A toy robot's arm is posed by hand. Between upper arm and forearm sits a short elbow piece in two halves; this is the outer half for the left arm.

Datum: elbow axis, arm hanging straight; forward, up, and outward from the arm's middle.
- Upper arm: 7.2 mm journal on the axis, in a pocket 15.3 mm across whose thrust face is 7.42 out. Its end face is level with the axis at the back and rises at 50° in front. The elbow bends forward from 0 to 90° and stops there. A round boss on the axis, 14.8 mm across, reaches from the thrust face to 12.3 out and needs room to turn. On the inner side a squeezed O-ring round the journal presses the elbow piece against the thrust face.
- Forearm: 7.5 mm neck with an 11 mm flange from −12.2 to −11.0. It turns without end stops and begins at −14.15. An O-ring of 1.5 mm cord on the neck, centred at −10, needs a 1.2 mm gap for friction.
- Inner half: screw socket at (−6.2, −4.8), pin hole at (7.4, −9.6).
- A raised strip on the forearm, 12 mm wide and 11.2 out, should continue here.

Pull on the arm: 70 N. Quantity: 200,000 yearly.

Two turning joints meet within 14 mm, so each half carries half of the wrist's bearing and the halves close round it.

The forearm's flange lies between the end wall and a rib. Under the 70 N pull it bears on the 1.4 mm end wall round a 7.75 mm opening. That ring has 48 mm² over both halves, so the pressure is 1.5 MPa. Bending loads the wall harder: each half takes 35 N about 4 mm inside the side wall, which holds it along some 27 mm. That is 5.2 N mm per mm, or 16 MPa in 1.4 mm, where ABS yields at about 40 MPa. The rib, 1.7 mm long, is bored to 9.9 mm and squeezes the O-ring to 1.2 mm.

At the elbow a disc 14.6 mm across reaches 7.4 mm out, against the upper arm's thrust face. Its bore is 7.5 mm, as the friction there comes from the O-ring on the inner side, which presses the disc on that face, and not from a close fit.

The top is level behind the axis and falls at 40° in front. With the upper arm's 50° this leaves exactly 90° of bend, and the faces themselves are the stops.

It is moulded in ABS. A screw post and a pin keep the rims flush.

CAD program (FreeCAD, mm):

```python
"""Left elbow outer. The origin is on the elbow axis in the arm's middle; x runs forward and y up.
The right arm's half is drawn toward +z and mirrored at the end, so that outward is -z in the result."""

import math
import FreeCAD as App
import Part
from FreeCAD import Vector


def slope(degrees):
    return math.tan(math.radians(degrees))


def oblong(x0, x1, y0, y1):
    return [(x0, y0), (x1, y0), (x1, y1), (x0, y1)]


WALL = 1.4
DRAFT, FINE_DRAFT, PIN_DRAFT, SKIN_DRAFT, END_DRAFT = 1.0, 0.85, 0.6, 2.0, 1.5
PLAY = 0.15  # a side, between pieces that move
PILOT_D = 1.9
POST_D = 4.4
SPIGOT = 1
BORE_D = 7.5
RING_D = 7.5
RING_GAP = 1.2
RIM_PIN_D = 1.8
RIM_PIN_L = 2.2
RIM_STUD_D = 2.6
ELBOW_L = 14
ELBOW_BEND = 90
FLANGE_T = 1.2
SLEEVE_MITRE = 50
ELBOW_D = 14.8
ELBOW_LUG = 7.4
CUFF = [(PLAY - ELBOW_L, -10.4, 10.4, 9.8), (-7, -10, 10, 9.6), (3, -9.4, 9.4, 9.3)]
CUFF_SCREW, CUFF_RIM_PIN = (-6.2, -4.8), (7.4, -9.6)
PANEL_W, PANEL_H = 6, 11.2  # the raised strip on the outside of cuff and forearm
ARM_FULL = (0.7, 0.7)


def outline(corners, inset, z):
    """A polygon of corners (x, y), drawn in by inset, at the height z."""
    points, count = [Vector(x, y, z) for x, y in corners], len(corners)
    hand = math.copysign(1, sum(points[i - 1].cross(points[i]).z for i in range(count)))
    sides = [(points[(i + 1) % count] - points[i]).normalize() for i in range(count)]
    tips = []
    for i in range(count):
        a, b = sides[i - 1], sides[i]
        tips.append(points[i] + Vector(-(a + b).y, (a + b).x, 0) * (hand * inset / (1 + a.dot(b))))
    return Part.makePolygon(tips + tips[:1])


def prism(corners, z0, z1, inset=0.0, draft=DRAFT, edge=0.0):
    """The outline from z0 up to z1. It narrows upward by draft, or widens if that is negative; edge rounds its top."""
    solid = Part.makeLoft([outline(corners, inset, z0), outline(corners, inset + (z1 - z0) * slope(draft), z1)], True, True)
    if edge > 0:
        solid = solid.makeFillet(edge, [e for e in solid.Edges if e.CenterOfMass.z > z1 - 0.01])
    return solid


def peg(at, d, z0, z1, draft=DRAFT):
    """A round prism, d across at z0."""
    return Part.makeCone(d / 2, d / 2 - (z1 - z0) * slope(draft), z1 - z0, Vector(at[0], at[1], z0))


def above(solid):
    return solid.common(Part.makeBox(80, 80, 40, Vector(-40, -40, 0)))


def smoothed(rows, count=600):
    """Many rows at even steps, on curves that pass through the given ones and never overshoot."""
    steps = [math.hypot(b[0] - a[0], max(abs(v - u) for u, v in zip(a[1:4], b[1:4]))) for a, b in zip(rows, rows[1:])]
    rates = [[(v - u) / h for u, v in zip(a, b)] for a, b, h in zip(rows, rows[1:], steps)]
    inner = [[(p * k + q * h) / (h + k) if p * q > 0 else 0 for p, q in zip(a, b)] for a, b, h, k in zip(rates, rates[1:], steps, steps[1:])]
    inner = [[math.copysign(min(abs(s), 3 * abs(p), 3 * abs(q)), s) for s, p, q in zip(*three)] for three in zip(inner, rates, rates[1:])]
    first, last = ([max(0.2, 2 - s / r) * r if r else 0 for r, s in zip(rates[i], inner[i])] for i in (0, -1))
    slopes, out = [first, *inner, last], []
    for i in range(count + 1):
        s, k = i * sum(steps) / count, 0
        while k < len(steps) - 1 and s > steps[k]:
            s, k = s - steps[k], k + 1
        t, h = s / steps[k], steps[k]
        out.append([(1 + 2 * t) * (1 - t) ** 2 * a + t * (1 - t) ** 2 * h * p + t * t * (3 - 2 * t) * b + t * t * (t - 1) * h * q for a, b, p, q in zip(rows[k], rows[k + 1], slopes[k], slopes[k + 1])])
    return out


def bezier(poles):
    curve = Part.BezierCurve()
    curve.setPoles(poles)
    return curve.toShape()


def hull(rows, wall=0.0, full=(0.8, 0.8), stations=16):
    """Half of a sculpted body, lofted through rows (place along y, from, to, height over the parting) and drawn in by wall.
    full: how square each shoulder is (0.55 an ellipse, 1 nearly a box). All its sides and both ends lean in from the parting."""
    fine = smoothed(rows)
    start, end, sections = fine[0][0], fine[-1][0], []
    for k in range(stations):
        i = round(k * (len(fine) - 1) / (stations - 1))
        u, a0, a1, high = fine[i]
        if wall:
            u += wall * (1 - 2 * (u - start) / (end - start))
            near = [(r, math.sqrt(max(wall ** 2 - (r[0] - u) ** 2, 0))) for r in fine if abs(r[0] - u) <= wall + 1e-6]
            a0, a1, high = max(r[1] + w for r, w in near), min(r[2] - w for r, w in near), min(r[3] - w for r, w in near)
        p, q = fine[max(i - 5, 0)], fine[min(i + 5, len(fine) - 1)]
        tilt, peak = slope(END_DRAFT) * (1 - 2 * k / (stations - 1)), (a0 + a1) / 2
        quarters = []
        for a, f, column in ((a0, full[0], 1), (a1, full[1], 2)):
            lean = min(slope(SKIN_DRAFT) * f * high * min(math.hypot(1, (q[column] - p[column]) / (q[0] - p[0])), 3), 0.3 * abs(peak - a))
            inward = a + math.copysign(lean, peak - a)
            spots = [(a, -0.3), (inward, f * high), (peak + f * (inward - peak), high), (peak, high)]
            quarters.append([Vector(x, u + tilt * z, z) for x, z in spots])
        sections.append(Part.Wire([
            bezier(quarters[0]),
            bezier(quarters[1][::-1]),
            Part.LineSegment(quarters[1][0], quarters[0][0]).toShape(),
        ]))
    return above(Part.makeLoft(sections, True, False, False, 8))


def bosses(places, d, top, bottom=0.0):
    """Round bosses that hang from the wall toward the parting."""
    return [peg(at, d, bottom, top, -FINE_DRAFT) for at in places]


def pilots(places, end):
    """Tapered holes for thread-forming screws, which come in at the parting."""
    return [peg(at, PILOT_D, 0, end, PIN_DRAFT) for at in places]


def stud(at, d, length, lead):
    """A round pin that hangs below the parting, with a tapered tip of the height lead."""
    shank = Part.makeCylinder(d / 2, length - lead, Vector(at[0], at[1], lead - length))
    return shank.fuse(Part.makeCone(d / 2 - 0.3, d / 2, lead, Vector(at[0], at[1], -length)))


def spigots(places):
    return [stud(at, POST_D, SPIGOT, 0.3).cut(Part.makeCylinder(PILOT_D / 2, SPIGOT, Vector(at[0], at[1], -SPIGOT))) for at in places]


def rim_pins(places):
    return [stud(at, RIM_PIN_D, RIM_PIN_L, 0.4) for at in places]


def half_bore(d, start, end):
    """The half above the parting of a bore along y, with drafted ends."""
    bore = Part.makeCylinder(d / 2, end - start + 2, Vector(0, start - 1, 0), Vector(0, 1, 0))
    return bore.common(prism(oblong(-d, d, start, end), 0, d))


def mitred(angle):
    """What is cut away beyond an elbow, so that it bends forward only."""
    return [(-15, 0), (0, 0), (15, -15 * slope(angle)), (15, 12), (-15, 12)]


WRIST_FLANGE = PLAY - ELBOW_L + WALL + 0.25  # the forearm's flange lies behind the cuff's end wall


def elbow_form(wall, panel=False):
    rib = WRIST_FLANGE + FLANGE_T + PLAY
    form = hull(CUFF, wall, ARM_FULL, stations=6)
    if panel:
        form = form.fuse(prism(oblong(-PANEL_W, PANEL_W, PLAY - ELBOW_L + 0.35, -2), 6, PANEL_H, edge=1.2))
    form = form.cut(prism(mitred(ELBOW_BEND - SLEEVE_MITRE), -1, 14, -wall, -FINE_DRAFT))
    form = form.cut(peg((0, 0), ELBOW_D + 0.6 + 2 * wall, ELBOW_LUG - wall, 14, -DRAFT))  # room for the upper arm's bosses
    form = form.fuse(peg((0, 0), ELBOW_D - 0.2 - 2 * wall, 0, ELBOW_LUG - wall))
    if wall:
        form = form.cut(prism(oblong(-12, 12, rib, rib + 1.7), 0, 12, draft=-FINE_DRAFT))
        form = form.fuse(half_bore(RING_D + 0.25, -ELBOW_L - 1, rib - 0.5))
        form = form.fuse(half_bore(RING_D + 2 * RING_GAP, rib - 0.6, rib + 2.4))
    else:
        form = form.cut(peg((0, 0), BORE_D, -0.1, 9, -FINE_DRAFT))
    return form.removeSplitter()


def make_right_elbow_outer():
    core = elbow_form(WALL)
    core = core.cut([*bosses([CUFF_SCREW], POST_D, 12), *bosses([CUFF_RIM_PIN], RIM_STUD_D, 12)])
    core = core.fuse(pilots([CUFF_SCREW], 6.1))
    piece = elbow_form(0, True).cut(core)
    return piece.fuse([*spigots([CUFF_SCREW]), *rim_pins([CUFF_RIM_PIN])]).removeSplitter()


shape = make_right_elbow_outer()

result = shape.mirror(Vector(0, 0, 0), Vector(0, 0, 1))
Part.show(result)
```
